An air gripper has to come off a robot's arm as one unit, and go back to the same place. The arm ends in a flat plate 156 mm wide and 138 high; measured from its lower edge and centre line, it has M8 threads at ±59, 25 and 70 up, two 6 mm pins, one round and one diamond, at ±59, 47.5 up, and a 38 × 22 mm opening centred 52 up for air tubes and a sensor lead. The gripper's body, 96 mm wide over its cheeks, reaches from 12 below that edge to 88 above, and has M6 threads at ±24, 2 below and 78 above. Hard stops bend the joint with about 70 N m, in oil mist; 120 are needed a year.

To free the gripper without opening it, the arm's screws must be reachable beside its body. The plate is therefore 140 mm wide, and an M8 head at 59 mm clears the cheek by 4.5 mm. Its 100 mm height matches the body.

The 70 N m puts about 70 / 0.045 / 2 = 780 N on each screw of the pulled row, which is small for M8. I mill the plate from 12 mm 6061: M6 heads sunk 6.5 mm into the arm's side stay below the face and still have 5.5 mm under them.

Two reamed holes find the arm's pins, so the jaws return to the same place. The opening repeats the arm's, with 7 mm corners that a 12 mm cutter can mill. They don't protect the tubes and the lead, which a sharp rim would cut: both rims of the opening therefore have a 0.5 mm chamfer. The arm's rim at the joint needs the same 0.5 mm, and I ask the arm's designer for it.

The part in CadQuery (millimetres):

```python
"""Gripper back."""

import cadquery as cq

CLEAR = {6: 6.6, 8: 9}
COUNTERBORE = {6: 11}
LEAD_IN = 0.5

DUCT = (38, 22)
DUCT_Z = 52
DUCT_CHAMFER = 0.5  # on both rims, which would cut the tubes and the lead if left sharp
GRIP_Z = (-12, 88)
GRIP_PLATE_T = 20
MOUNT_W = 140
MOUNT_T = 12
GRIP_PLATE_MID = (GRIP_Z[0] + GRIP_PLATE_T / 2, GRIP_Z[1] - GRIP_PLATE_T / 2)
MOUNT_X, MOUNT_Z = 59, (25, 70)  # tool face: four M8, and a dowel and a diamond pin of 6
MOUNT_SCREWS = [(x, z) for x in (-MOUNT_X, MOUNT_X) for z in MOUNT_Z]
MOUNT_DOWELS = [(x, sum(MOUNT_Z) / 2) for x in (-MOUNT_X, MOUNT_X)]
DOWEL_D, DOWEL_LENGTH = 6, 14
GRIP_BACK_SCREWS = [(x, z) for x in (-24, 24) for z in GRIP_PLATE_MID]

duct = (
    cq.Workplane("XY")
    .box(DUCT[0], 4 * MOUNT_T, DUCT[1])
    .edges("|Y")
    .fillet(7)
    .translate((0, 0, DUCT_Z))
)
duct_rims = cq.selectors.BoxSelector(
    (-DUCT[0] / 2 - 1, -1, DUCT_Z - DUCT[1] / 2 - 1),
    (DUCT[0] / 2 + 1, MOUNT_T + 1, DUCT_Z + DUCT[1] / 2 + 1),
)

# the tool face is at y = 0, and all holes are cut from it
result = (
    cq.Workplane("XZ")
    .moveTo(0, sum(GRIP_Z) / 2)
    .rect(MOUNT_W, GRIP_Z[1] - GRIP_Z[0])
    .extrude(-MOUNT_T)
    .cut(duct)
    .faces("<Y or >Y")
    .edges(duct_rims)
    .chamfer(DUCT_CHAMFER)
    .pushPoints(MOUNT_SCREWS)
    .hole(CLEAR[8])
    .pushPoints(GRIP_BACK_SCREWS)
    .cboreHole(CLEAR[6], COUNTERBORE[6], 6.5)
    .pushPoints(MOUNT_DOWELS)
    .cskHole(DOWEL_D, DOWEL_D + 2 * LEAD_IN, 90, depth=DOWEL_LENGTH / 2 + 1.5)
)
```
